- Supports one end of the foot pin of a boom's lift cylinder, inside a welded tower.
- Datum: the cylinder's centre plane. The cylinder's eye is 90 mm wide, so its face is at 45 mm, and it must swing freely.
- The tower's cheek stands from 130 to 150 mm and has an opening of 70.4 mm for this part.
- Pin: 40 mm, running through both sides of the tower. Its end plate lies flat on the cheek's outer face.
- The cylinder can push with 126 kN, half of it to each side.
- The pin must pass both sides in one line after the tower is welded.
- Quantity: 80 a year. Outdoors, painted.

Between the eye and each cheek there is a gap of 85 mm. If the 40 mm pin bridged it alone, 63 kN at a lever of about 117 mm would bend it to nearly 1200 MPa. The boss carries the support inward to the eye.

It is 104 mm long, from 46 mm off the centre plane to flush with the cheek's outer face. That leaves 1 mm beside the eye, and the pin's end plate lies flat.

As a cantilever of 84 mm with 63 kN at its tip, a section of 70 mm outside and, once reamed, 40 mm inside sees 63 000 x 84 / 30 100 = 176 MPa, about half the yield of S355, even before the pin helps.

It is turned from tube and welded into the cheek. Welding tilts it slightly, so the bore is drilled out and reamed together with the opposite one afterwards. A bore turned to its finished 40 mm would leave nothing to cut, and a tilted boss would then stop the pin. Before welding it is therefore turned to 36 mm only, which leaves 2 mm a side, with chamfers of 2.5 mm, of which 0.5 mm remains after reaming. Outside, edges are chamfered by 1 mm.

CAD program (FreeCAD, mm):

```python
"""Lift boss, with its bore as turned before welding. z = 0 at the end beside the eye, 46 mm off the cylinder's centre plane; z runs outward."""

import FreeCAD as App
import Part
from FreeCAD import Vector

TOWER_HALF = 130
CHEEK_T = 20
LIFT_PIN = 40
REAM_STOCK = 2  # a side, drilled out and reamed to the pin's size after welding
LIFT_BOSS = 70
LIFT_EYE_HALF = 45


def rims(shape, radius):
    """The circular edges of the given radius."""
    return [e for e in shape.Edges if isinstance(e.Curve, Part.Circle) and abs(e.Curve.Radius - radius) < 1e-6]


outside = LIFT_BOSS
bore = LIFT_PIN - 2 * REAM_STOCK
end = TOWER_HALF + CHEEK_T - LIFT_EYE_HALF - 1
start = 0

part = Part.makeCylinder(outside / 2, end - start, Vector(0, 0, start))
part = part.cut(Part.makeCylinder(bore / 2, end - start + 2, Vector(0, 0, start - 1)))
part = part.makeChamfer(1, rims(part, outside / 2))
part = part.makeChamfer(REAM_STOCK + 0.5, rims(part, bore / 2))

result = part
Part.show(result)
```
